A mobile hospital machine rolls on two wheels that turn on a fixed axle, and each wheel needs a white cover over its bearing and retaining ring. Measured outward from the wheel's middle plane, the hub face lies at 21 mm and is flat out to a radius of 51.7 mm. The ring reaches 22.3 mm, and the 20 mm axle ends at 26 mm with an M4 thread, 10 mm deep, in its centre. The cover stands still while the wheel turns behind it. It meets knocks from door frames and daily wiping with disinfectant. We need 300 a year.

The only fixed thing to hold on to is the axle's end, so the cap is a disc with one central screw. A recess 36 mm across and 3 mm deep seats on the axle at 26 mm. It also leaves 3.7 mm over the ring. The rest of the back lies at 23 mm, 2 mm clear of the turning hub.

The diameter of 104 mm just covers the hub's flat face. The front is a shallow dome, 7 mm thick over the axle and 3.5 mm where the rim's chamfer begins, so a door frame slides off it. The chamfer, 3 mm wide, leads the frame onto the dome. A square corner would stand at 26.5 mm, 1.5 mm outside the tyre's side at 25 mm, and a frame that slides along the tyre would catch on it. The chamfer starts at 23.5 mm, because a frame that presses hard sinks into the rubber, until the wheel's rim stops it at 24 mm. The screw's head sinks 4.5 mm into a 7.5 mm counterbore and leaves 2.5 mm of plastic under it.

Turning from white PET bar suits 300 a year without a mould. Acetal is turned in the same way, but misses the need for daily disinfecting: it stands alcohol, while chlorine and peracetic acid, which hospitals also use, attack its surface. PET stands all three in the dilute form used for wiping. It is more brittle than acetal at a sharp inner corner, so the recess is turned with a tool whose nose has a radius of 0.8 mm. The model draws this corner sharp, so the order must state the radius. The white goes right through, so a scratch does not show another colour.

The model, in build123d:

```python
"""Hub cap, turned from white PET bar. Stands still on the axle's end; z = 0 is the wheel's middle."""

from build123d import *

HANG = (Align.CENTER, Align.CENTER, Align.MAX)
CLEAR = {3: 3.4, 4: 4.5, 5: 5.5, 6: 6.6, 8: 9}
HUB_HALF, AXLE_END = 21, 26             # from the wheel's middle to the outer bearing's face, and to the axle's end
CAP_D = 104
CAP_RISE = 33
CAP_EDGE = 3                            # chamfer round the front; it starts behind the wheel's rim, at 24
CAP_SEAT = (18, 7.5, 4.5)               # radius of its recess; diameter and depth for its screw


def bore(diameter, depth):
    """A hole that runs down from each of the current locations."""
    Cylinder(diameter / 2, depth, align=HANG, mode=Mode.SUBTRACT)


back, radius = HUB_HALF + 2, CAP_D / 2
with BuildPart() as cap:
    with BuildSketch(Plane.XZ):
        with BuildLine():
            Polyline((radius - CAP_EDGE, back + 3.5), (radius, back + 3.5 - CAP_EDGE), (radius, back), (CAP_SEAT[0], back), (CAP_SEAT[0], AXLE_END), (0, AXLE_END), (0, CAP_RISE))
            TangentArc((0, CAP_RISE), (radius - CAP_EDGE, back + 3.5), tangent=(1, 0))
        make_face()
    revolve(axis=Axis.Z)
    with Locations((0, 0, CAP_RISE)):
        bore(CLEAR[4], 10)
        bore(*CAP_SEAT[1:])

result = cap.part
```
